A small carriage scans 96 wells in our PCR instrument. Design the optics body that rides on it; 1,500 a year. Datum: the middle channel's vertical axis, and the carriage's top face.

Three channels stand 9 mm apart in x. In each, a lamp shines down through lens, filter and a 45 degree beam splitter; the well's light returns and is turned forward through filter and lens to a 6 mm photodiode. The axes cross at height -14. Filters (6 x 1 mm) sit 5 mm from the crossing, lenses (6 x 2.5 mm) behind them. Splitters are 8.5 x 8.4 x 1.05 mm. No light may leak between channels.

The carriage is centred at y 18.5 (rearwards), with M3 threads 10 x 15 mm apart. The lamp board lies at height 8.5, with screws at x ±9, y -13. The drive nut, with an 8 mm barrel and two M2.5 screws 13.5 mm apart, has its axis at y 16, height 15, and pushes with 31 N.

Screw ends pass at height -19.7; the stage's edge is at y 8.5.

All three channels must stay aligned while the carriage moves, so one milled aluminium block holds every optical part. Black anodising keeps scattered light down.

The block is 28 mm wide and 24 mm deep and high. It clears the screw ends by 1.2 mm and the stage's edge by 1.5 mm. A tail 5.5 mm thick reaches back over the carriage.

Each channel has a vertical and a forward bore of 5 mm, opened to 6.1 mm down to 5 mm from the crossing. The step is a ledge on which the filter and then the lens are bonded. Between neighbouring 6.1 mm bores 2.9 mm of metal remain.

One slit, 1.1 mm wide at 45 degrees, crosses the full width and opens below. A single cut thus seats all three splitters at the same angle. Black epoxy fixes them and closes the slit against leaks.

The nut sits in a lug 5 mm thick and 20 mm wide. At its root, 31 N x 9.5 mm gives 295 / 83 = 3.5 MPa.

The part in OpenSCAD (millimetres):

```openscad
// Shuttle. Three channels: the lamp shines down through lens, filter and splitter, and the well's light is turned forward.
// The carriage's top face, height 0 in the brief, lies at z = 205.5 here (TAIL_Z); x and y start at the middle channel's axis.

$fn = 96;
eps = 0.01;

SHEET = 2;
BASE_T = 3;
PLATE_Z = 143.5;
PITCH = 9;
PELTIER_T = 4;
BLOCK_H = 14.5;
BLOCK_Z = PLATE_Z + PELTIER_T;
BLOCK_TOP = BLOCK_Z + BLOCK_H;
FILM_Z = BLOCK_TOP + 5.8;
CONTACT_T = 3;
FOIL_T = 0.3;
BACKING_T = 6.4;
SPACER_T = 3;
BASE_Z = FILM_Z + CONTACT_T + FOIL_T + BACKING_T + SPACER_T;
BASE_TOP = BASE_Z + BASE_T;
GUIDE_H = 10;
GUIDE_Y = 18.5;
STAGE_Z = BASE_TOP + GUIDE_H;
STAGE_TOP = STAGE_Z + SHEET;
X_AXIS = [16, BASE_Z + 40];
TAIL_Z = STAGE_TOP + GUIDE_H;
SHUTTLE_HALF = 14;
SHUTTLE_Y = [-17, 7, 30];
SHUTTLE_Z = [BASE_Z + 6.5, BASE_Z + 30.5];
LUG_X = 9;
CHANNELS = [-PITCH, 0, PITCH];
SPLITTER_Z = BASE_Z + 11;
LENS_SEAT = 5;
NUT_D = 8;
NUT_SCREW_D = 2.5;
NUT_PITCH = 13.5;
DETECTOR_HOLES = [[-9, -13], [9, -13]];

function grid(dx, dy, nx = 2, ny = 2, at = [0, 0]) =
    [for (i = [0 : nx - 1], j = [0 : ny - 1])
        [at[0] + (i - (nx - 1) / 2) * dx, at[1] + (j - (ny - 1) / 2) * dy]];

SHUTTLE_SCREWS = grid(10, 15, at = [0, GUIDE_Y]);

module side_plane(x) {
    translate([x, 0, 0]) rotate([90, 0, 90]) children();
}

module level(z) {
    translate([0, 0, z]) children();
}

module front_plane(y) {
    translate([0, y, 0]) rotate([90, 0, 0]) children();
}

// Round holes both ways from a plane. Tapped holes have the thread's major diameter.
module holes(d, places, depth) {
    for (p = places)
        translate(p) cylinder(d = d, h = 2 * depth, center = true);
}

module nut_seat(at, depth) {
    holes(NUT_D + 0.3, [at], depth);
    holes(NUT_SCREW_D, grid(NUT_PITCH, 0, 2, 1, at), depth);
}

SLIT_W = 1.1;
SLIT_HALF = 4.2;

// Slot for the beam splitters, with their face through the channels' crossings
module slit() {
    translate([0, 0, SPLITTER_Z])
        rotate([135, 0, 0])
            translate([-SHUTTLE_HALF - eps, SLIT_HALF - 20, -SLIT_W])
                cube([2 * (SHUTTLE_HALF + eps), 20, SLIT_W]);
}

front = SHUTTLE_Y[0];
back = SHUTTLE_Y[1];
end = SHUTTLE_Y[2];
low = SHUTTLE_Z[0];
top = SHUTTLE_Z[1];
y = X_AXIS[0];
z = X_AXIS[1];

axes = [for (x = CHANNELS) [x, 0]];
eyes = [for (x = CHANNELS) [x, SPLITTER_Z]];

module body() {
    side_plane(-SHUTTLE_HALF)
        linear_extrude(2 * SHUTTLE_HALF)
            polygon([[front, low], [back, low], [back, TAIL_Z], [end, TAIL_Z], [end, top], [front, top]]);
    translate([LUG_X, y - 10, top - eps])
        cube([SHUTTLE_HALF - LUG_X, 20, z + 7 - top + eps]);
}

difference() {
    body();
    slit();
    level(low) holes(5, axes, top - low);
    level(top) holes(6.1, axes, top - SPLITTER_Z - LENS_SEAT);
    front_plane(front) holes(5, eyes, -front);
    front_plane(front) holes(6.1, eyes, -front - LENS_SEAT);
    level(top) {
        holes(3.4, SHUTTLE_SCREWS, 8);
        holes(3, DETECTOR_HOLES, 8);
    }
    side_plane(SHUTTLE_HALF) nut_seat(X_AXIS, SHUTTLE_HALF - LUG_X + eps);
}
```
